One enclosure on a fork's base gathers five 5 mm signal leads and one 10 mm power cable, at −30 °C and with meltwater about. Its back lies against a wall with two M6 threads, 80 mm to either side of the box's middle and 54 mm above it; the rest hangs free below the wall. Inside go three terminal strips, each 63 mm long with screws 48 mm apart, and an M6 earth stud. Four 60 mm posts on the box's floor, at ±80 and ±54 mm, carry a lid with a 3 mm foam gasket that needs 1 mm of squeeze. The two end walls are separate plates, each with a plug socket. Glands are M12 for the leads and M16 for the cable. One hundred a year are needed.

With separate end plates, the body can be a plain trough: 1.5 mm DC01, laser cut and bent twice. The ends are welded in all round, which seals better than folded corners.

It is 220 mm long, so the three strips sit in one row 70 mm apart, and 140 mm wide to leave room for the wires beside them and for the posts.

The height comes from the gasket. The lid rests on the posts, 61.5 mm above the back of the box. Foam squeezed to 2 mm puts the box's edge at 59.5 mm, however hard the lid's screws are tightened.

The leads and the power cable enter through the long side that faces down, so water drips off before the glands. Five 12.2 mm holes stand 22 mm apart, with one of 16.2 mm beside them. The floor has 6.6 mm holes for the posts and the earth stud, and 2.9 mm holes for the strips' screws.

The part in CadQuery (millimetres):

```python
"""Terminal box."""

import cadquery as cq

POST_L = 60
SHEET = 1.5
BEND_R = 1.5
BOX_L = 220
BOX_W = 140
BOX_POSTS = (80, 54)
GASKET_T = 3
GASKET_SQUEEZE = 1
BOX_H = POST_L + SHEET - GASKET_T + GASKET_SQUEEZE  # the posts set the squeeze
GLANDS_Y = [-46 + 22 * k for k in range(5)]
POWER_GLAND_Y = -70
STRIP_Z = -2
EARTH_SPOT = (-96, 22)
STRIP_PITCH, STRIP_POLES, STRIPS_X = 8, 8, (-70, 0, 70)  # one strip for power, two for signals
SIDES = (-1, 1)
CLEARANCE = {2.5: 2.9, 4: 4.5, 6: 6.6, 8: 9, 10: 11, 12: 13.5, 16: 17.5}


def both(values):
    return [side * v for side in SIDES for v in values]


STRIP_SCREWS = [(middle + x, STRIP_Z) for middle in STRIPS_X for x in both([(STRIP_POLES / 2 - 1) * STRIP_PITCH])]
BOX_POST_SPOTS = [(x, y) for y in both(BOX_POSTS[1:]) for x in both(BOX_POSTS[:1])]


def trough(length, across, height):
    """A sheet with two sides bent up; outside sizes."""
    outside = (
        cq.Workplane("XY")
        .box(length, across, height, centered=(True, True, False))
        .edges("|X and <Z")
        .fillet(BEND_R + SHEET)
    )
    inside = (
        cq.Workplane("XY", origin=(0, 0, SHEET))
        .box(2 * length, across - 2 * SHEET, height, centered=(True, True, False))
        .edges("|X and <Z")
        .fillet(BEND_R)
    )
    return outside.cut(inside)


BOX_GLANDS = [(y, 12.2) for y in GLANDS_Y] + [(POWER_GLAND_Y, 16.2)]

box = (
    trough(BOX_L, BOX_W, BOX_H)
    .copyWorkplane(cq.Workplane("XY"))
    .pushPoints(BOX_POST_SPOTS + [EARTH_SPOT])
    .circle(CLEARANCE[6] / 2)
    .cutBlind(SHEET)
    .pushPoints(STRIP_SCREWS)
    .circle(CLEARANCE[2.5] / 2)
    .cutBlind(SHEET)
)
for x, d in BOX_GLANDS:  # glands, in the side that faces down
    gland = cq.Workplane("XZ", origin=(x, BOX_W / 2, BOX_H / 2)).circle(d / 2).extrude(SHEET)
    box = box.cut(gland)

result = box
```
